On the forearm of a desktop robot, a small circuit board hangs beside the aluminium side plate, with a cable guide above it. This part holds both; 300 a year.

Datum: x along the arm from the elbow, z = 0 at the plate's top edge, y = 0 on its outer face, negative outwards.

- Side plate: 3.4 mm holes for M3 at x = 42 and 61, z = −4. A motor on the same plate makes it warm.
- Board: top face at z = −8, covering x 34 to 77, y −4 to −24, with a tongue out to x = 28 beyond y = −14. M3 holes at (32, −19.5) and (73, −19.5). Live solder joints stand 1.5 mm up from it, each some 1.8 mm across; the row nearest the edges is a four-pin header's, at x = 74.2 from y = −5.7 to −13.3.
- Guide on top at z = 0: M3 at (43.5, −11.5) and (59.5, −11.5). It is tugged each time the elbow moves.

Live joints facing the holder call for an insulator, and 300 a year won't pay for a mould, so this is a print. PETG stays stiff on a warm plate where PLA might creep.

The body is an 8 mm slab in the board's outline, carried on to the side plate. A 2 mm pocket underneath clears the solder joints, and the board rests on the rim round it and on solid plastic at its two screws. Those screws go right through, so they clamp the slab instead of pulling on it.

Along the side plate the pocket's edge lies at y = −5.5. The header's end pin stands only 0.2 mm inside that line, so with a straight edge its joint would run 0.7 mm onto the rim and the board wouldn't seat. Between x = 72 and 75.5 the pocket is therefore carried out to y = −4, at the same depth, which leaves 0.8 mm beyond the joint. The board goes without its rim for those 3.5 mm.

The guide is tugged at every move of the elbow, which would wear threads cut in a print. The four holes for guide and side plate are 4 mm across and 4.8 deep, for melted-in brass inserts. Over the pocket that leaves 1.2 mm of floor under the top pair.

It prints with the top face on the bed, so the pocket opens upward and needs no support.

The model, in build123d:

```python
"""Board carrier. Hangs from z = 0, flush with the forearm's top edge; y = 0 lies on the near cheek and -y points outward."""

from build123d import *

def both_sides(points):
    """The points and their mirror images across the y axis."""
    return [*points, *[(-x, *rest) for x, *rest in reversed(points)]]


CLEAR = {2: 2.4, 3: 3.4, 4: 4.5, 5: 5.5}
GUIDE_HOLES = both_sides([(8, 6.5)])
CARRIER_T, CARRIER_SIDE_SCREWS, FORE_GUIDE_AT = 8, (42, 61), (51.5, 18)  # on the carrier: x along the arm, y out from the plate
CARRIER_EDGE = [(34, 0), (77, 0), (77, 24), (28, 24), (28, 14), (34, 14)]
DRIVER_HOLES = [(32, 19.5), (73, 19.5)]


def outline(points, radius=0):
    """A polygon with rounded corners; a third number is that corner's own radius."""
    with BuildSketch() as sketch:
        Polygon(*[p[:2] for p in points], align=None)
        radii = [(Vector(x, y), own[0] if own else radius) for x, y, *own in points]
        for r in sorted({r for _, r in radii} - {0}):
            fillet([v for v in sketch.vertices() if any(own == r and (Vector(v) - p).length < 1e-6 for p, own in radii)], r)
    return sketch.sketch


def drill(face, points, d, depth):
    """Plain holes from face along its z."""
    add([face * Pos(*p) * Solid.make_cylinder(d / 2, depth) for p in points], mode=Mode.SUBTRACT)


CARRIER_TOP_HOLES = [(FORE_GUIDE_AT[0] + x, FORE_GUIDE_AT[1] - y) for x, y in GUIDE_HOLES]

with BuildPart() as part:
    extrude(outline([(x, -y) for x, y in CARRIER_EDGE], 1), amount=-CARRIER_T)
    with BuildSketch(Plane.XY.offset(-CARRIER_T)):
        add(outline([(36.5, -5.5), (72, -5.5, 0.5), (72, -4, 0.5), (75.5, -4),  # out to the board's edge at the header's end pin
                     (75.5, -15.5), (69, -15.5), (69, -22.5), (36.5, -22.5)], 1))  # room for the solder side
    extrude(amount=2, mode=Mode.SUBTRACT)
    drill(Plane.XY.offset(-CARRIER_T), [(x, -y) for x, y in DRIVER_HOLES], CLEAR[3], CARRIER_T)
    drill(Plane.XY.offset(-4.8), [(x, -y) for x, y in CARRIER_TOP_HOLES], 4, 4.8)
    drill(Plane.XZ, [(x, -CARRIER_T / 2) for x in CARRIER_SIDE_SCREWS], 4, 4.8)

result = part.part
```
